A small gear motor hangs shaft down and drives a camera head's pan belt (1.5 mm pitch, round teeth, 3 mm wide) through this pulley, which needs 16 teeth and passes 0.025 N m, or 0.05 N m at stall. From the motor's face, the 3 mm shaft is 9.3 mm long with a flat 1 mm off its axis that begins at 3 mm; two screw heads reach down to 3.6 mm and come within 3.5 mm of the axis, and the belt runs between 5.3 and 8.3 mm. The gearhead can't take a pressing force, the driven pulley stops the belt from dropping off the lower side, and we build 10,000 heads a year with one each.

Since nothing may be pressed onto this shaft, the pulley slides on and is bonded. That rules out acetal, which adhesives hold poorly. PBT-GF30 bonds well and stays stiff in the 1.5 mm wall left between the grooves and the bore.

The D-shaped hole is 3.04 mm across, which leaves 0.02 mm all round for adhesive, and its flat carries the torque. The hole can't pass the round part of the shaft, so the pulley stops within about 0.3 mm of where the flat begins and sets its own height.

A 6 mm hub passes between the screw heads with 0.5 mm on each side. The single flange, 9.6 mm across, sits below the heads and keeps the belt from climbing. The lower side is open, so the teeth draw straight out of the mould.

The part in build123d (millimetres):

```python
"""Motor pulley, as it hangs on the motor: z = 0 is its lower end, 8.6 mm below the motor's face, and z points up to the motor.

PULLEY_Z, WING_Z and PAN_FACE are heights in the camera head.
"""

import math
from functools import cache
from build123d import *

ADD = Mode.ADD
CUT = Mode.SUBTRACT
LEAD_IN = 0.3  # chamfer at the mouth of a seat
BELT_PITCH = 1.5
MOTOR_PULLEY_TEETH = 16
BELT_LAND = 0.23
PULLEY_Z, PULLEY_W, PULLEY_FLANGE, MOTOR_HUB = 21.4, 3.7, 0.8, 6
MOTOR_SHAFT = (3, 9.3, 1)
PAD_T = 0.8
MOTOR_FLAT_Z = 3
MOTOR_PLATE_T = 1.2
WING_Z = (23, 25.6, 28)
BOND_GAP = 0.04


def across(axis, at):
    """The sketch plane across an axis: (y, z) for X, (x, z) for Y, (x, y) for Z."""
    return {"X": Plane.YZ.offset(at), "Y": Plane.XZ.offset(-at), "Z": Plane.XY.offset(at)}[axis]


def rise(run, angle):
    return abs(run) * math.tan(math.radians(angle))


def rounds(axis, spots, d, start, end, draft=0, mode=ADD):
    """Posts, or holes, of diameter d at start; draft narrows them toward the end."""
    way = across(axis, end).origin - across(axis, start).origin
    planes = [Plane(across(axis, start).from_local_coords(spot), z_dir=way) for spot in spots]
    tip = d / 2 - rise(way.length, draft)
    add([Solid.make_cone(d / 2, tip, way.length, p) if draft else Solid.make_cylinder(d / 2, way.length, p) for p in planes], mode=mode)


def lead_in(axis, spot, d, mouth, way):
    rounds(axis, [spot], d + 2 * LEAD_IN, mouth, mouth + way * (LEAD_IN + 0.1), 45, CUT)


def keyed_hole(d, flat, start, end):
    """A D-shaped hole along z, its flat at +y."""
    with BuildSketch(Plane.XY.offset(start)) as hole:
        Circle(d / 2)
        with Locations((0, flat + d / 2)):
            Rectangle(d, d, mode=CUT)
    extrude(hole.sketch, amount=end - start, mode=CUT)


def pulley_radius(teeth):
    return teeth * BELT_PITCH / (2 * math.pi)


def pulley_teeth(teeth):
    """A 1.5GT rim from z = 0 up, with a groove on +x."""
    r = pulley_radius(teeth) - BELT_LAND
    with BuildSketch() as rim:
        Circle(r)
        with PolarLocations(r - 0.08, teeth):
            Ellipse(0.53, 0.5, mode=CUT)
    extrude(rim.sketch, amount=PULLEY_W)


MOTOR_HOLE = (MOTOR_SHAFT[0] + BOND_GAP, MOTOR_SHAFT[2] + BOND_GAP / 2)  # slides on and is bonded: the gearhead would not bear a press
PAN_FACE = WING_Z[2] + MOTOR_PLATE_T + PAD_T
MOTOR_PULLEY_L = PAN_FACE - MOTOR_FLAT_Z - PULLEY_Z


@cache
def make_motor_pulley():
    with BuildPart() as pulley:
        pulley_teeth(MOTOR_PULLEY_TEETH)
        rounds("Z", [(0, 0)], 2 * pulley_radius(MOTOR_PULLEY_TEETH) + 2, PULLEY_W, PULLEY_W + PULLEY_FLANGE)
        rounds("Z", [(0, 0)], MOTOR_HUB, PULLEY_W, MOTOR_PULLEY_L, 1)  # stops on the end of the shaft's flat
        keyed_hole(*MOTOR_HOLE, 0, MOTOR_PULLEY_L)
        lead_in("Z", (0, 0), MOTOR_HOLE[0], MOTOR_PULLEY_L, -1)
    return pulley.part


result = make_motor_pulley()
```
